- A glowing red eye for a toy spider, one on each side of its face.
- It is glued into an almond-shaped seat in the mask, 19.65 long and 8.7 wide, the same shape end for end and side for side. That is at its floor; its walls lean outward from there, by 44° at the rear end and 17° at the front end.
- Behind the middle of the seat is a hole 6 across for the lamp, through about 1.4 mm of wall; it slants 36° from the seat's axis.
- The lamp is a 3 mm LED with a flange 3.8 across; its round tip stands 4.2 in front of the flange. The lens must hold it on the seat's axis, as nothing else does.
- Indoor use, with fingers on it and the odd drop on the floor.
- 200,000 a year.

The eye has to be clear, red and hard to crack, so it is moulded in red polycarbonate, with a polished cavity for the face. The outline is 19.5 × 8.6 mm, which leaves a thin gap for glue. It is symmetrical both ways, so one lens serves both eyes.

The face is part of a ball of 27 mm radius: 3 mm thick in the middle and a little over 1 mm at the tips. The tips are cut blunt at 1.2 mm, and one of them takes the gate, away from the lit middle. At its floor the seat leaves only 0.07 mm at each tip, so the gate enters at least 0.4 mm above the lens's back, and that tip is glued in toward the rear. There the seat's leaning wall leaves over 0.4 mm for the gate's stub.

A tube 5.4 across and 2.4 long on the back passes through the mask's hole. Its 3.2 mm bore centres the LED, and the LED's flange stops on the tube's end. The bore runs 1.9 mm into the lens, so the lamp's tip sits just short of its floor, with 1.1 mm of red plastic in front.

Polycarbonate shrinks tight on a straight core 4.3 mm long, so the tube and its bore have a draft of 0.5° a side: the bore narrows from 3.2 mm at its mouth to 3.12 mm at its floor, which still takes the LED, and the tube from 5.4 mm at the lens to 5.36 mm at its end.

The part in CadQuery (millimetres):

```python
"""Eye lens."""

import math
import cadquery as cq

PEG_GLUED = 3.2
LENS_LONG = 19.5
LENS_WIDE = 8.6
LENS_THICK = 3.0
LENS_TUBE = 5.4
TUBE_DRAFT = 0.5  # a side, on the tube and its bore


def tan(degrees):
    return math.tan(math.radians(degrees))


def post(d, z0, z1, draft):
    """A round post or hole, d across at z0, narrowing by the draft toward z1."""
    long = abs(z1 - z0)
    return cq.Solid.makeCone(
        d / 2, d / 2 - long * tan(draft), long, cq.Vector(0, 0, z0), cq.Vector(0, 0, z1 - z0)
    )


def almond():
    a, b = LENS_LONG / 2, LENS_WIDE / 2
    return (
        cq.Workplane("XY")
        .moveTo(-a, -0.6)
        .threePointArc((0, -b), (a, -0.6))
        .lineTo(a, 0.6)
        .threePointArc((0, b), (-a, 0.6))
        .close()
        .val()
    )


def make_eye_lens():
    rim, tall = almond(), LENS_THICK + 1
    top = rim.offset2D(-tall * tan(2), "intersection")[0].moved(cq.Location((0, 0, tall)))
    dome = cq.Workplane("XZ", origin=(0, 0, LENS_THICK - 27)).sphere(27)
    return (
        cq.Workplane(obj=cq.Solid.makeLoft([rim, top], True))
        .intersect(dome)
        .union(cq.Workplane(obj=post(LENS_TUBE, 0, -2.4, TUBE_DRAFT)))  # lamp holder
        .cut(cq.Workplane(obj=post(PEG_GLUED, -2.4, 1.9, TUBE_DRAFT)))
    )


result = make_eye_lens()
```
